- Outer half of a small robot's left forearm. The inner half meets it on the plane through the arm's middle. Together they trap the wrist.
- Datum: the elbow axis, square to that plane.
- Upper arm: two cheeks of 7.8 mm radius, 5.4 mm from the plane on this side, with a pivot between them that on this side is 7.2 to 7.3 mm thick and ends 5.2 mm from the plane. A slot 3 mm deep each side of the plane, 9.85 mm in radius, ends at 128° from straight back, measured upward; the straight arm should stop there. Bend: 0 to 91°.
- Wrist: a peg along the forearm, its shoulder 36.2 mm below the elbow. Neck 6 mm thick and 1.8 mm long, then a head 9 mm across and 1.3 mm high. On it lies a 1 mm silicone washer, to be squeezed to 0.78 mm as the halves close sideways.
- 90 N may pull on the hand for ten seconds.
- 100,000 a year, used indoors.

Both joints can be trapped by closing two shells, so the forearm needs only one screw. This half carries its boss, 26.3 mm below the elbow, so that the head shows only on the inner side. It is white ABS, injection moulded, with 1.5 mm walls and all features along one draw.

At the elbow, half a tongue reaches 5.4 mm from the parting plane, with a 7.4 mm bore. This half takes 45 N of the pull. Its 1.5 mm end wall bears on the last 1.3 mm of the pivot, over 1.3 × 7.2 = 9.4 mm², so 4.8 MPa. A lug out to 9.6 mm radius meets the end of the slot when the arm is straight.

At the wrist, a 6.2 mm hole in the end wall holds the peg behind its head. A rib above squeezes the washer. Closing sideways, a square edge would catch the rubber, so the rib starts 0.42 mm higher at the parting plane and ramps down over 1.5 mm.

CAD program (build123d, mm):

```python
"""Left forearm outer."""

import math
from bisect import bisect
from functools import cache
from itertools import accumulate
from build123d import *

X, Y, Z = Vector(1, 0, 0), Vector(0, 1, 0), Vector(0, 0, 1)
INNER = -1
OUTER = 1
THIN = 1.5  # walls
DRAFT = 1  # degrees, on the shells
RIB_DRAFT, CORE_DRAFT = 0.6, 0.7
PLAY = 0.2
PILOT_D, CLEAR_D, BOSS_D = 1.85, 2.5, 4.6
WELL_D, WELL_OD, WELL_FLOOR, SPIGOT = 4.9, 7.2, 1.6, 1
FOREARM_L = 36
FOREARM = [(-36, -8.8, 8.8, 7.5, 7.5, 0.8), (-30, -10, 10.3, 9.3, 7.7, 0.82), (-24, -11, 11.5, 10.6, 10.5, 0.85), (-12.5, -12, 12.8, 11.4, 11.6, 0.85), (-7, -6.5, 12.3, 11.1, 11.2, 0.85), (-4, -3.5, 9.6, 10.5, 10.5, 0.85)]
ELBOW_R = 7.8
ELBOW_TONGUE = 10.8
ELBOW_LUG = (112, 128, 9.6)  # the lug on the tongue that stops the straight arm: from and to which angle, and its radius
FOREARM_SCREW = (1, 0, -26.3)
WRIST_D = 6
WRIST_HEAD_H = 1.4
HAND_WASHER = (4.5, 7, 1, 0.78)
WRIST_RAMP = (1.5, 0.42)  # length and rise of the lead-in by which the forearm's ribs ride onto the wrist's washer


def tan(degrees):
    return math.tan(math.radians(degrees))


def polar(radius, degrees):
    return radius * math.cos(math.radians(degrees)), radius * math.sin(math.radians(degrees))


def point(axis, level, u, v):
    """The point at this level along "x", "y" or "z"; u and v are the two other coordinates, in their order."""
    return Vector({"x": (level, u, v), "y": (u, level, v), "z": (u, v, level)}[axis])


def box_outline(u0, u1, v0, v1):
    return [(u0, v0), (u1, v0), (u1, v1), (u0, v1)]


def inset(outline, by):
    """The polygon with each side moved inward."""
    corners = [Vector(*p) for p in outline]
    turn = math.copysign(1, sum(a.cross(b).Z for a, b in zip(corners, corners[1:] + corners[:1])))
    moved = []
    for before, here, after in zip(corners[-1:] + corners[:-1], corners, corners[1:] + corners[:1]):
        a, b = Z.cross(here - before).normalized() * turn, Z.cross(after - here).normalized() * turn
        moved.append(tuple(here + (a + b) * (by / (1 + a.dot(b))))[:2])
    return moved


def tiers(axis, levels, corner=0):
    """A solid through polygons, (level, outline) each, with straight sides between them and rounded corners."""
    wires = [Wire.make_polygon([point(axis, level, *p) for p in outline]) for level, outline in levels]
    return Solid.make_loft([w.fillet_2d(corner, w.vertices()) for w in wires] if corner else wires, ruled=True)


def slab(axis, outline, start, end, draft=0, corner=0):
    """A polygon extruded along the axis from start to end, narrowing by the draft."""
    if draft:
        return tiers(axis, [(start, outline), (end, inset(outline, abs(end - start) * tan(draft)))], corner)
    wire = Wire.make_polygon([point(axis, start, *p) for p in outline])
    return Solid.extrude(Face(wire.fillet_2d(corner, wire.vertices()) if corner else wire), point(axis, end - start, 0, 0))


def post(at, way, d, length, draft=0):
    """A round pin of diameter d at its start, widening by the draft."""
    plane = Plane(Vector(at), z_dir=way)
    return Solid.make_cone(d / 2, d / 2 + length * tan(draft), length, plane) if draft else Solid.make_cylinder(d / 2, length, plane)


def turned(profile, at, way):
    """A closed profile of (radius, height) revolved about the way."""
    plane = Plane(Vector(at), z_dir=way)
    face = Face(Wire.make_polygon([plane.from_local_coords((r, 0, h)) for r, h in profile]))
    return Solid.revolve(face, 360, Axis(plane.origin, way))


def behind(solid, at, normal, wall=0):
    """What lies behind a plane, and a wall's thickness further back."""
    normal = Vector(normal).normalized()
    return solid.split(Plane(Vector(at) - normal * wall, z_dir=normal), Keep.BOTTOM)


def reach(solid, at, way):
    """How far it is along the way to where the solid ends."""
    return max((p - Vector(at)).dot(way) for p, _ in solid.find_intersection_points(Axis(Vector(at), way)))


def flowing(rows, step=0.1):
    """Rows at fine steps, on curves that pass through the given rows and never overshoot them."""
    spans = [b[0] - a[0] for a, b in zip(rows, rows[1:])]
    rates = [[(v - u) / h for u, v in zip(a, b)] for a, b, h in zip(rows, rows[1:], spans)]
    slopes = [rates[0], *([2 * p * q / (p + q) if p * q > 0 else 0 for p, q in zip(a, b)] for a, b in zip(rates, rates[1:])), rates[-1]]
    fine = []
    for a, b, p, q, h in zip(rows, rows[1:], slopes, slopes[1:], spans):
        count = round(h / step)
        for t in (k / count for k in range(count)):
            fine.append([(1 + 2 * t) * (1 - t) ** 2 * u + t * (1 - t) ** 2 * h * m + t * t * (3 - 2 * t) * v + t * t * (t - 1) * h * n for u, v, m, n in zip(a, b, p, q)])
    return fine + [list(rows[-1])]


def walled(row, fine, wall):
    """The row a wall's thickness inside the rows, or outside them for a negative wall."""
    near = [(r, math.copysign(math.sqrt(wall ** 2 - (r[0] - row[0]) ** 2), wall)) for r in fine if abs(r[0] - row[0]) < abs(wall)]
    least, most = (min, max) if wall > 0 else (max, min)
    return [row[0], most(r[1] + w for r, w in near), least(r[2] - w for r, w in near), least(r[3] - w for r, w in near), *row[4:]] if near else row


def hull(rows, along, across, pull, wall=0, span=None, creased=False):
    """Half a sculpted body, standing on the parting plane through the origin and drafted along the pull.
    Rows: place along, from and to across, height, fullness (0.55 an ellipse, 1 nearly square; two if the sides differ) and where the crest lies across.
    With a wall it is the room inside, which reaches just past the parting; span gives its two ends. A creased hull is straight from row to row."""
    rows = [(*r[:4], *(r[4] if isinstance(r[4], tuple) else (r[4], r[4])), r[5] if len(r) > 5 else (r[1] + r[2]) / 2) for r in rows]
    first, last = span or (rows[0][0] + max(wall, 0), rows[-1][0] - max(wall, 0))
    fine = flowing(rows)
    fine = [[first, *fine[0][1:]]] * (first < fine[0][0] - 0.01) + fine + [[last, *fine[-1][1:]]] * (last > fine[-1][0] + 0.01)
    inside = [r for r in fine if first - 0.01 < r[0] < last + 0.01]
    if creased:
        picked = [walled(r, fine, wall) for r in [inside[0], *(r for r in rows if first + 0.5 < r[0] < last - 0.5), inside[-1]]]
    else:
        inside = [walled(r, fine, wall) for r in inside]
        run = [0, *accumulate(math.hypot(b[0] - a[0], max(abs(v - u) for u, v in zip(a[1:4], b[1:4]))) for a, b in zip(inside, inside[1:]))]
        count = max(round(run[-1] / 4), 8)
        spots = [(min(bisect(run, s := run[-1] * k / count), len(run) - 1), s) for k in range(count + 1)]
        picked = [[u + (v - u) * (s - run[i - 1]) / (run[i] - run[i - 1]) for u, v in zip(inside[i - 1], inside[i])] for i, s in spots]
    wires, under = [], 0.8
    for k, (s, low, high, height, full, fuller, crest) in enumerate(picked):
        a, b = picked[max(k - 1, 0)], picked[min(k + 1, len(picked) - 1)]
        lean = tan(1.5 * DRAFT) * min(math.hypot(1, max(abs(b[1] - a[1]), abs(b[2] - a[2])) / (b[0] - a[0])), 2.5)
        tilt = tan(DRAFT) * (first + last - 2 * s) / (last - first)
        left, right = low + lean * full * height, high - lean * fuller * height
        poles = [(low - lean * under, -under), (left, full * height), (crest + full * (left - crest), height), (crest + fuller * (right - crest), height), (right, fuller * height), (high + lean * under, -under)]
        poles = [along * (s + tilt * w) + across * u + pull * w for u, w in poles]
        wires.append(Wire([Edge.make_bspline(poles, [0] * 4 + [0.5] * 2 + [1] * 4, 3), Edge.make_line(poles[-1], poles[0])]))
    return behind(Solid.make_loft(wires, ruled=creased), pull * (-0.4 if wall > 0 else 0), -pull)


def limb(rows, side, wall=0, **more):
    """The outer or inner half of a limb that is split at x = 0."""
    return hull([(z, front, back, outer if side == OUTER else inner, *rest) for z, front, back, outer, inner, *rest in rows], Z, Y, X * side, wall, **more)


def swung(outline, degrees, about=(0, 0)):
    """The outline turned anticlockwise about its origin, and set down at a point."""
    c, s = polar(1, degrees)
    return [(about[0] + u * c - v * s, about[1] + u * s + v * c) for u, v in outline]


def within(rooms, pull):
    """These rooms, and all that lies behind the parting plane: bosses and ribs are cut off by it, inside the wall."""
    return post((0, 0, 0), -pull, 700, 60).fuse(*rooms)


def well_tubes(spots, way, limit):
    """Tubes in which the screw heads sink; each spot is where a tube's floor meets the boss of the other half, and way points to the head."""
    return [post(Vector(at) - way * SPIGOT, way, WELL_OD, 50, RIB_DRAFT) & limit for at in spots]


def well_bores(spots, way):
    nest, hole, head = BOSS_D / 2 + 0.08, CLEAR_D / 2, WELL_D / 2
    profile = [(0, -SPIGOT - 0.1), (nest + 0.15, -SPIGOT - 0.1), (nest, 0), (hole, 0), (hole, WELL_FLOOR), (head, WELL_FLOOR), (head + 50 * tan(RIB_DRAFT), 50 + WELL_FLOOR), (0, 50 + WELL_FLOOR)]
    return [turned(profile, at, way) for at in spots]


def bosses(spots, way, limit, d=BOSS_D):
    return [post(at, way, d, 50, CORE_DRAFT) & limit for at in spots]


def pilot(at, way, depth, d=PILOT_D, true_at=None, lead=0.3):
    """A cored hole with a lead-in. A deep one is drafted, and has its diameter at the depth true_at."""
    r = lambda level: d / 2 + ((true_at - level) * tan(CORE_DRAFT) if true_at else 0)
    return turned([(0, -0.1), (r(0) + lead + 0.05, -0.1), (r(lead), lead), (r(depth), depth), (0, depth)], at, way)


def pilots(spots, way, limit, d=PILOT_D):
    """Holes down each boss, as far as the level of the wall."""
    across = Plane(Vector(), z_dir=way)
    rim = [across.from_local_coords((*polar(d / 2, a), 0)) for a in (10, 130, 250)]
    return [pilot(at, way, min(min(reach(limit, Vector(at) + r, way) for r in rim) - 0.5, 8 * d), d, 4.5) for at in spots]


def elbow_sector(first, last, radius, centre=(0, 0)):
    return [swung([(r, 0)], a, centre)[0] for r, a in [(5, first), *((radius, first + (last - first) * k / 8) for k in range(9)), (5, last)]]


@cache
def forearm_bodies(side, wall=0):
    """Sleeve and elbow tongue; the origin is the elbow."""
    way, past = X * side, 0.4 * bool(wall)
    sleeve = limb(FOREARM, side, wall, creased=True) - post(way * (ELBOW_TONGUE / 2 - 0.1 - wall), way, 2 * (ELBOW_R + 0.4 + wall), 10, DRAFT)
    return [sleeve, post(way * -past, way, 2 * (ELBOW_R - wall), ELBOW_TONGUE / 2 - wall + past, -RIB_DRAFT)]


def forearm_openings(side):
    return [post((0, 0, -FOREARM_L - 0.3), Z, WRIST_D + PLAY, THIN + 0.8)]


def forearm_half(side):
    way = X * side
    limit = within(forearm_bodies(side, THIN / 2), way)
    with BuildPart() as arm:
        add(forearm_bodies(side))
        add(slab("x", elbow_sector(*ELBOW_LUG)[:2] + elbow_sector(*ELBOW_LUG)[-2:], 0, side * 2.7))
        for room in forearm_bodies(side, THIN) + forearm_openings(side):
            add(room, mode=Mode.SUBTRACT)
        add(post((0, 0, 0), way, WELL_OD + PLAY + (side == INNER) * 2 * ELBOW_TONGUE * tan(RIB_DRAFT), ELBOW_TONGUE), mode=Mode.SUBTRACT)
        seat = THIN + WRIST_HEAD_H + HAND_WASHER[3] - FOREARM_L  # of the wrist's washer
        ramp, rise = WRIST_RAMP
        add(tiers("x", [(x * side, box_outline(-4 - grow, 4 + grow, low, seat + 1.25 + grow)) for x, low, grow in ((0, seat + rise, 0), (ramp, seat, 0.02), (12, seat - 0.11, 0.13))]) & limit)
        if side == OUTER:
            add(bosses([FOREARM_SCREW], way, limit))
            add(pilots([FOREARM_SCREW], way, limit), mode=Mode.SUBTRACT)
        else:
            add(well_tubes([FOREARM_SCREW], way, limit))
            add(well_bores([FOREARM_SCREW], way), mode=Mode.SUBTRACT)
    return arm.part


@cache
def make_left_forearm_outer():
    return forearm_half(OUTER)


result = make_left_forearm_outer()
```
